This is the front of a pocket torch, and turning it is the switch. Datum: the barrel's rim with the light off, positive towards the beam.

The barrel's neck is 9.5 mm across from -8.8 to 0, with an M9.5 x 0.5 thread from -5.8 to 0. An O-ring of 0.6 mm cord sits at -6.7 in a groove 8.7 mm in diameter; squeeze it by about a quarter. Behind -8.8 the barrel is 10 mm across.

The head carries an LED board, 9.0 mm across and 0.8 mm thick, whose back must meet the rim after half a turn and take the thread's thrust. It also carries a lens with an 8.0 mm spigot, 2.5 mm long, under a 10.9 mm flange. Leave 3 mm or more between board and spigot.

Stay under 12.5 mm in diameter. Wet fingers must turn it, and it comes right off for new cells. 200,000 a year.

Half a turn at 0.5 mm pitch is 0.25 mm, so the board's back must stand at +0.25. A shoulder at +1.05 backs the board in its 9.1 mm bore and takes the thrust. The thread ends in a relief that runs on to +0.4, past the board's face, so the rim can touch nothing else first.

The skirt's 9.6 mm bore leaves 0.45 mm for the 0.6 mm O-ring, a squeeze of 25%. It has a small lead-in so that the ring isn't cut. Thread engagement is 3.9 mm, nearly eight turns.

The board goes in from behind, through this thread, which the program draws as a plain 9.5 mm bore. A standard M9.5 x 0.5 internal thread may be as narrow as 8.96 mm, and would stop the 9.0 mm board. So its core is bored to 9.1 mm, like the board's own bore, before the thread is cut; that still leaves the threads 0.2 mm of overlap, out of 0.27.

The outside is 11.2 mm, which leaves 0.8 mm of wall at the skirt and 0.85 behind the thread. A raised band of 11.8 mm with 40 straight knurls gives grip, and also restores the wall over the relief.

In front, an 8.2 mm bore takes the lens's spigot with 0.1 mm all round for glue. The head is turned from 6061 aluminium in one chucking, which keeps the bores and thread in line, and is then chrome plated against wear.

The part in FreeCAD (millimetres):

```python
"""Torch head. x runs towards the beam; the barrel's rim with the light off, the brief's datum, lies at x = 30."""

import FreeCAD as App
import Part
from FreeCAD import Vector

BARREL_END = 30
NECK_D = 9.5
SWITCH_GAP = 0.25
HEAD_D, HEAD_FROM, HEAD_TO, BAND_D, BAND_FROM, BAND_TO, BAND_EDGE, KNURLS, KNURL_DEPTH = 11.2, 21.7, 37.6, 11.8, 26, 32.7, 0.3, 40, 0.2
SKIRT_D, SKIRT_LEAD, SKIRT_TO, CORE_D, LIP_D = 9.6, 0.15, 25, 9.1, 8.2  # bore the core of the M9.5 x 0.5 thread to CORE_D too, so that the board passes; the thread is drawn as a plain bore of NECK_D
RELIEF_D, RELIEF_FROM, RELIEF_W = 9.7, 28.9, 1.5  # ends the thread, and runs on past the board's face, so that the barrel's rim meets only the board
BOARD_T = 0.8
BOARD_FROM = BARREL_END + SWITCH_GAP
BOARD_TO = BOARD_FROM + BOARD_T  # the head's shoulder backs it


r, band, relief = HEAD_D / 2, BAND_D / 2, RELIEF_FROM + RELIEF_W
profile = [(HEAD_FROM, SKIRT_D / 2 + SKIRT_LEAD), (HEAD_FROM, r), (BAND_FROM, r), (BAND_FROM + BAND_EDGE, band), (BAND_TO - BAND_EDGE, band), (BAND_TO, r), (HEAD_TO, r), (HEAD_TO, LIP_D / 2),
           (BOARD_TO, LIP_D / 2), (BOARD_TO, CORE_D / 2), (relief, CORE_D / 2), (relief, RELIEF_D / 2), (RELIEF_FROM, RELIEF_D / 2), (RELIEF_FROM, NECK_D / 2),
           (SKIRT_TO, NECK_D / 2), (SKIRT_TO, SKIRT_D / 2), (HEAD_FROM + 2 * SKIRT_LEAD, SKIRT_D / 2)]
points = [Vector(x, y, 0) for x, y in profile]
head = Part.Face(Part.makePolygon(points + points[:1])).revolve(Vector(0, 0, 0), Vector(1, 0, 0), 360)

# straight knurl
y = band - KNURL_DEPTH + 0.4
corners = [Vector(BAND_FROM, y + 0.4, 0), Vector(BAND_FROM, y, 0.4), Vector(BAND_FROM, y - 0.4, 0), Vector(BAND_FROM, y, -0.4)]
groove = Part.Face(Part.makePolygon(corners + corners[:1])).extrude(Vector(BAND_TO - BAND_FROM, 0, 0))
knurls = [groove.rotated(Vector(0, 0, 0), Vector(1, 0, 0), i * 360 / KNURLS) for i in range(KNURLS)]

result = head.cut(knurls)
Part.show(result)
```
